- Bearing housing at the pivot of a spring-loaded hoe arm.
- It goes through a 36 mm hole in the arm, a 20 mm plate, and is centred in it.
- Two flanged bushes are pressed in from the ends: 23 mm outside, 20 long, flange 1.5 thick and 30 across.
- The whole turns between two plates 44 mm apart, on a fixed 20 mm sleeve.
- Load about 7 kN when the arm rests on its stop, with jolts from stones; it swings 20°.
- Dirt and rain; the bushes run dry.
- 80 a year.

The length follows from the fork: 40 mm plus two 1.5 mm flanges is 43 mm, which leaves 1 mm of side play in 44. It is also exactly two bushes long, so both are supported over their full length, but for a small chamfer under each flange. The pressure on them is 7,000 / (20 × 40) = 9 MPa.

I turn it from S355 bar, which welds well to the arm. At 35.8 mm outside it slips into the 36 mm hole, and it stands out 10 mm on each side of the plate, enough for a fillet weld all round. Welding on both sides also keeps it square.

The heat pulls the bore out of round, so I turn it to 22.5 mm, and it is reamed to 23 mm after welding; turned to 23 mm at once, it would leave the reamer nothing to cut. The bushes go in last. The wall of 6.4 mm that is left after reaming keeps the bore stiff enough for a press fit.

Each end of the bore has a chamfer of 1.2 mm at 45°, measured on the reamed bore; the reamer takes 0.25 mm off it, so I turn it 1.45 mm deep. A sharp end would shave the bushes and hold their flanges off by the radius under them.

The model, in build123d:

```python
"""Tine boss."""

from build123d import *

ON_BASE = (Align.CENTER, Align.CENTER, Align.MIN)


def both(size):
    return (-size, size)


BUSH_D = 23  # the bore, once it is reamed
REAMING = 0.5  # left in the bore until the boss is welded in
BUSH_LEAD = 1.2  # chamfer at each end of the reamed bore
TINE_BOSS_D = 36
TINE_BOSS_L = 40


def rod(d, start, end, at=(0, 0), mode=Mode.ADD):
    """A cylinder along Z in the open part."""
    with Locations((*at, min(start, end))):
        Cylinder(d / 2, abs(end - start), align=ON_BASE, mode=mode)


d = TINE_BOSS_D
bore = BUSH_D - REAMING
length = TINE_BOSS_L

with BuildPart() as part:
    rod(d - 0.2, *both(length / 2))
    rod(bore, *both(length / 2), mode=Mode.SUBTRACT)
    chamfer(part.edges().filter_by(GeomType.CIRCLE).sort_by(SortBy.RADIUS)[:2], BUSH_LEAD + REAMING / 2)

result = part.part
```
